A camera case hangs under a drone's nose between two side brackets. Design the left one. Datum: the craft's centre plane for x; y rearward and z up from a point 11 mm ahead of the hull's front wall and 15.3 mm above the ground.

The case's side is at x = 10.7. Its trunnion, at y = -4, z = 0, is 3.5 mm thick up to x = 13.4, then 2.1 mm up to x = 15.2. A rubber ring, 2 mm bore and 1 mm cord, sits on the thin part at x = 14. A 2.4 mm lug, 4.7 mm below the trunnion when level, reaches x = 13.

The user tilts the camera from level to 45° down, when the lug swings rearward. It must stop at both ends and stay where it is put in flight; the camera weighs less than 6 g. The hull offers a 1.1 mm pilot for a 1.4 mm thread-forming screw with a 2.7 mm head at x = 14.4, z = 5.4, and an open slot from x = 11.5 to 14.4, z = 1 to 2.6. Yearly need: 200,000.

Friction has to hold the camera, and the rubber ring provides it. I seat the ring in a 3.7 mm bore. On its pin it measures about 4.1 mm, so it is squeezed by some 0.2 mm on each side. Behind it, a 2.4 mm hole clears the trunnion's end.

The bracket is a disc of 8.7 mm radius with a tail that ends flat on the hull. It is moulded in ABS and hollowed from the inside, which leaves a rim of about 1.2 mm below and at the tail. Two faces of that hollow do the stopping: a wall ahead of the lug when level, and a rib set at 45° behind it when tilted. No extra piece is needed.

The hollow's floor is 1.2 mm thick. Were it flat, it would be 2.2 and 3.2 mm thick under the two raised steps, which would leave sink marks on the outside. So the hollow goes 1 mm deeper within 5.4 mm of the disc's centre, and 2 mm deeper within 3.3 mm, and the floor is 1.2 mm there too. By the screw, ahead of the lug and behind the trunnion's hole the plastic stays 2 to over 3 mm thick, and may still sink a little.

One screw from the front holds the bracket, its head sunk in a 3 mm bore. A single screw would let it turn, so a key 1.5 mm thick enters the hull's slot. The screw hole runs across the mould's opening and needs a slide. Two raised steps finish the outside.

The model, in build123d:

```python
"""Left cheek."""

import math
from functools import cache
from build123d import *

WALL = 1.2
RIB = 1.2
CUT = Mode.SUBTRACT
CLEAR = 1.6
TOWER_BORE = 3.2
BELLY_SEAM = 16.3
HULL_FRONT = -43
CAMERA_Y, CAMERA_Z, TILT = -54, 15.3, 45
TILT_Y = -4  # the trunnions stand ahead of the disc's centre, so that the tilted case stays 3 above the ground
CHEEK_IN, CHEEK_OUT, CHEEK_R, CHEEK_STEPS = 11.6, 17.2, 8.7, ((6.6, 1), (4.5, 2))
CHEEK_SCREW = (14.4, 5.4)
RING_BORE = 2
RING_CORD = 1
RING_X = 14
LUG_D = 2.4


def polar(radius, degrees, origin=(0, 0)):
    return origin[0] + radius * math.cos(math.radians(degrees)), origin[1] + radius * math.sin(math.radians(degrees))


def turned(point, degrees, origin=(0, 0)):
    return polar(point[1], degrees + 90, polar(point[0], degrees, origin))


def outline(points):
    """A polygon; a third number rounds that corner."""
    face = Face(Wire.make_polygon([p[:2] for p in points]))
    for p in points:
        if len(p) > 2:
            face = face.fillet_2d(p[2], [face.vertices().sort_by_distance((*p[:2], 0))[0]])
    return face if face.normal_at().Z > 0 else -face


def rectangle(x0, x1, y0, y1, radius=0):
    return outline([(x, y, radius) if radius else (x, y) for x, y in ((x0, y0), (x1, y0), (x1, y1), (x0, y1))])


def disc(d, at=(0, 0)):
    return Face(Wire.make_circle(d / 2)).moved(Location((*at, 0)))


def prism(face, z0, z1, draft=0):
    """The outline at z0, drawn to z1; it narrows on the way by the draft."""
    solid = Solid.extrude(face.moved(Location((0, 0, z0))), (0, 0, z1 - z0))
    if draft:
        sides = [f for f in solid.faces() if abs(f.normal_at().Z) < 0.5]
        solid = solid.draft(sides, Plane((0, 0, z0), z_dir=(0, 0, z1 - z0)), draft)
    return solid


def along_x(profile, x0, x1, draft=0):
    """A (y, z) outline drawn across the craft."""
    return Plane.YZ * prism(profile, x0, x1, draft)


def along_y(profile, y0, y1, draft=0):
    """An (x, z) outline drawn along the craft."""
    return Plane.XZ * prism(profile, -y0, -y1, draft)


def cheek_plan(wall=0):
    """Seen from the side: a disc with a tail that ends on the hull's front wall."""
    radius, tail = CHEEK_R - wall, HULL_FRONT - CAMERA_Y - wall
    with BuildSketch() as sketch:
        with BuildLine():
            ThreePointArc((0, radius), (-radius, 0), (0, -radius))
            Polyline((0, -radius), (tail + 0.08, -radius), (tail - 0.1, radius), (0, radius))
        make_face()
    return sketch.face()


def cheek_screw_hole(start=-CHEEK_R - 1):
    tail = HULL_FRONT - CAMERA_Y
    return [along_y(disc(TOWER_BORE - 0.2, CHEEK_SCREW), tail - 2.5, start, -0.6), along_y(disc(CLEAR, CHEEK_SCREW), tail - 2.5, tail + 0.5)]


def cheek_pins(grow=0):
    """The trunnion's hole."""
    return [along_x(disc(RING_BORE + 0.4 + grow, (TILT_Y, 0)), CHEEK_IN, CHEEK_OUT - 0.2 + grow / 2, 0.6)]


@cache
def cheek():
    seat, axis = RING_BORE + 1.7 * RING_CORD, (TILT_Y, 0)
    tail = HULL_FRONT - CAMERA_Y
    with BuildPart() as depth:  # the hollow's floor follows the raised steps, so that it is no thicker under them
        add(along_x(disc(4 * CHEEK_R), CHEEK_IN - 1, CHEEK_OUT - WALL))
        add([along_x(disc(2 * (radius - WALL)), CHEEK_OUT - WALL - 0.5, CHEEK_OUT + high - WALL, 0.6) for radius, high in CHEEK_STEPS])
    with BuildPart() as part:
        add(along_x(cheek_plan(), CHEEK_IN, CHEEK_OUT, 0.6))
        rim = part.faces().sort_by(Axis.X)[-1].edges()
        fillet(rim - rim.sort_by(Axis.Y)[-1:], 0.8)
        for radius, high in CHEEK_STEPS:
            add(along_x(disc(2 * radius), CHEEK_OUT - 0.5, CHEEK_OUT + high))
            fillet(part.faces().sort_by(Axis.X)[-1].edges(), 0.5)
        # The hollow inner side
        with BuildSketch() as hollow:
            add(cheek_plan(WALL))
            add([rectangle(-12, 12, CHEEK_SCREW[1] - 2.6, 12), disc(seat + 2.2, axis), rectangle(-12, TILT_Y + 2, 0, 12)], mode=CUT)
            add(rectangle(-12, TILT_Y - LUG_D / 2, -12, 12), mode=CUT)  # the lug stops on this wall and on the rib
            add(outline([turned(p, TILT - 90, axis) for p in ((0, LUG_D / 2), (15, LUG_D / 2), (15, LUG_D / 2 + RIB), (0, LUG_D / 2 + RIB))]), mode=CUT)
        add([along_x(pocket, CHEEK_IN, CHEEK_OUT + CHEEK_STEPS[-1][1], 0.6) & depth.solid() for pocket in hollow.faces()], mode=CUT)
        add([along_x(disc(seat, axis), CHEEK_IN, RING_X + RING_CORD / 2 + 0.1), *cheek_pins()], mode=CUT)
        add(along_x(rectangle(tail - 0.5, tail + 1.2, BELLY_SEAM - CAMERA_Z + 0.05, BELLY_SEAM - CAMERA_Z + 1.55), CHEEK_IN, CHEEK_SCREW[0] - 0.1))  # key
        add(cheek_screw_hole(), mode=CUT)
    return part.part


part = cheek()
hand = 1
plane = Plane.YZ

with BuildPart() as copy:
    add(part if hand > 0 else part.mirror(plane))

result = copy.part
```
